If a chuck jaw's drive breaks at speed, this screw has to catch the jaw. It does nothing else after assembly. Depths are from the chuck's front face.
- Body: a reamed 32 mm hole from depth 84.5 to 114, then a 40 mm hole to the rear face at depth 139, threaded M42 x 2 over its last 19 mm.
- A plate covers that rear face and must not be pushed by the screw.
- Jaw: rear side at depth 84, with a pocket 33 mm wide and 15 mm deep.
- Load: about 70 kN sideways on the part inside the pocket, the pull of the loose jaw at 3000 rpm, arriving as a blow after up to 8.5 mm of free run.
- Fitted from the rear with a 19 mm hexagon key.
- 900 a year.

A blow calls for toughness before hardness, so the screw is turned from tempered 42CrMo4 and not hardened further.

The working end is a plain pin, 31.9 mm across and 44 mm long. It stands in 29.5 mm of reamed hole and reaches 14 mm into the jaw, 1 mm short of the pocket's floor. Under 70 kN it sees 88 MPa in shear. Bending, with the load about 7.5 mm above the guide floor, gives about 165 MPa. The steel yields at about 650 MPa, so the steady pull is no trouble. The blow is: over 8.5 mm the jaw gathers about 600 J, far more than the pin can take without yielding. It gives way in shear at about 300 kN (0.58 x 650 MPa on 799 mm²), and as the jaw still pulls with 70 kN, 230 kN of that are left to brake it: 600 J are spent in 2.6 mm, or 8% of the pin's thickness. So the pin should catch the jaw once, by bending for good; after that the screw must be replaced.

The M42 x 2 thread is 15 mm long and sits behind the shoulder, so no thread root lies where the pin is struck. The shoulder sets the depth. The head ends 0.5 mm under the rear face: the plate stays unloaded, but the screw can't work its way out. A broached 19 mm socket takes the key.

The model, in build123d:

```python
"""Jaw stop screw. Origin: the shoulder that seats in the body."""

from build123d import *

PLAY = 0.05  # in ground sliding fits
GAP = 0.5  # between faces that must not bear
PITCH = {5: 0.8, 6: 1, 8: 1.25, 10: 1.5, 12: 1.75, 20: 2.5, 42: 2}
BODY_T = 145
EDGE = 1
REGISTER_DEPTH = 6
BACK_Z = REGISTER_DEPTH - BODY_T
GUIDE_DEPTH = 84
STOP_D = 32
STOP_REACH = 14
STOP_M = 42
STOP_THREAD = 15
STOP_SINK = 25
STOP_CORE, STOP_HEAD, STOP_L = STOP_M - PITCH[STOP_M], STOP_SINK - GAP, STOP_REACH - GUIDE_DEPTH - BACK_Z - STOP_SINK
HEX_AF = 19
HEX_DEPTH = 15
HEX_DRILL = 18
UP = (Align.CENTER, Align.CENTER, Align.MIN)
DOWN = (Align.CENTER, Align.CENTER, Align.MAX)

with BuildPart() as screw:
    with Locations((0, 0, STOP_HEAD)):
        Cylinder(STOP_M / 2, STOP_THREAD, align=DOWN)
    Cylinder(STOP_CORE / 2 - GAP, STOP_HEAD, align=UP)
    Cylinder((STOP_D - 2 * PLAY) / 2, STOP_L, align=DOWN)
    chamfer(screw.edges().group_by(Axis.Z)[0] + screw.edges().group_by(Axis.Z)[-1], EDGE)
    with BuildSketch(Plane.XY.offset(STOP_HEAD)):
        RegularPolygon(HEX_AF / 2, 6, major_radius=False)
    extrude(amount=-HEX_DEPTH, mode=Mode.SUBTRACT)
    with Locations((0, 0, STOP_HEAD)):
        Hole(HEX_AF / 2, HEX_DRILL)

result = screw.part
```
